Stock screw-in nose pads need a holder on our glasses, and the same holder should fit left and right. Datum: the middle of the pad's lug, on its screw; z along the screw toward the head, x away from the nose.

The lug is an eye 2.2 mm in diameter and 0.9 mm thick, with a 1.6 mm hole, on a neck 1.8 mm wide that leaves toward -x. The pad's collar begins at x = -1.7. The pad should rock at least 10 degrees each way about the screw, then stop. Screw: M1.2 x 0.25, 3 mm long under a 1.8 mm head.

A 1 mm wire is brazed on from the +y side on the right and from the -y side on the left, centred at z = -1, and needs solid metal there. The load is half of a 25 g frame and half of a finger's 5 N on the bridge, about 2.6 N together. It lives beside the nose, in sweat. 80,000 a year.

The shape is a 3.2 mm round box, 3 mm long, with a pocket open toward the nose. At this size and number it is metal injection moulded with the pocket in it, in 316 stainless for the sweat, then drilled and tapped across.

The pocket is 2.5 mm wide and 1.2 mm high, 0.15 mm clear of the lug all round, so the pad floats. As it rocks, the neck meets the lips of the pocket at 17 degrees. The box's front stays 0.1 mm clear of the collar.

The two cheeks differ on purpose. The one under the screw's head is only 0.55 mm thick with a 1.3 mm clearance hole. That leaves 1.25 mm in the other, enough for more than four turns of thread and solid metal for the wire's braze. The outer edges are rounded to 0.4 mm. Turned end for end, the box fits the other side.

CAD program (CadQuery, mm):

```python
"""Pad box. The lips of its pocket stop the pad's rocking."""

import cadquery as cq

PAD_SCREW = 1.2, 0.25, 3, 1.8, 0.7, 1.3  # M1.2 x 3
EYE_R = 1.1
EYE_T = 0.9
POCKET_R, POCKET_W = EYE_R + 0.15, EYE_T + 0.3
BOX_D, BOX_L, BOX_EDGE = 3.2, 3, 0.4
BOX_TOP = POCKET_W / 2 + 0.55  # a thin cheek under the head leaves the far one a full thread


def box_pocket():
    return (
        cq.Workplane("XY")
        .center(-BOX_D / 2, 0)
        .slot2D(BOX_D + 2 * POCKET_R, 2 * POCKET_R)
        .extrude(POCKET_W / 2, both=True)
    )


drilled = True

thread, *_, clear = PAD_SCREW
box = (
    cq.Workplane("XY", origin=(0, 0, BOX_TOP - BOX_L))
    .circle(BOX_D / 2)
    .extrude(BOX_L)
    .edges("%CIRCLE")
    .fillet(BOX_EDGE)
    .cut(box_pocket())
)
if drilled:
    box = (
        box.faces(">Z")
        .workplane(origin=(0, 0, 0))
        .cboreHole(thread, clear, BOX_TOP)
    )

result = box
```
